When a forklift's carriage comes down fully, it must rest on two solid stops in the mast, not hang on its chains. Design the stop; with two to a truck, 240 are made a year.

Datum: the front face of the mast's 15 mm steel cross brace, the carriage plate's inner face, and the level where the carriage must rest.
- The carriage plate is 25 mm thick. Its lower edge is flat from 25 mm in front of the brace onward; nearer than that it is rounded.
- The mast rail's lip begins 33 mm outward of the datum.
- Load: 1,675 kg on two stops, doubled for a hard landing, so 16.4 kN each.
- The carriage is slid into the mast from below, after the mast is welded and painted. The stop goes in afterward, from the front, and must come out again for service.

Because the carriage has to pass first, the stop can't be welded in. It is a plain S355 block, sawn from 45 x 25 mm bar and drilled, then screwed to the brace from the front.

It reaches 45 mm out from the brace. The carriage edge is flat from 25 mm, so 20 mm of depth bears. The block stands 5 to 30 mm outward, which gives 20 mm of overlap with the plate and leaves 3 mm to the rail's lip. On 20 x 20 mm, 16.4 kN is 41 MPa.

The load sits about 35 mm in front of the brace and tries to tip the block forward about its lower edge. The block is therefore 110 mm tall, with two 11 mm holes for M10 screws 65 and 95 mm below the top. From the lower edge they have levers of 45 and 15 mm, so the upper screw sees about 11.5 kN of pull, and up to 8.2 kN of shear.

The part in CadQuery (millimetres):

```python
"""Bottom stop.

x = 0 is the block's inner side, 5 mm outward of the carriage plate's inner face.
y = 0 is the front face of the brace, with the front toward -y, and z = 0 is the level where the carriage rests.
"""

import cadquery as cq

CHEEK_T = 25
CLEAR = {3: 3.4, 4: 4.5, 5: 5.5, 6: 6.6, 8: 9, 10: 11, 12: 13.5, 16: 17.5, 20: 22}

STOP_REACH = 45
STOP_SCREWS = [(CHEEK_T / 2, -z) for z in (65, 95)]

stop = (
    cq.Workplane("XY")
    .box(CHEEK_T, STOP_REACH, 110, centered=False)
    .translate((0, -STOP_REACH, -110))
    .faces("<Y")
    .workplane(origin=(0, 0, 0))
    .pushPoints(STOP_SCREWS)
    .hole(CLEAR[10])
)

result = stop
```
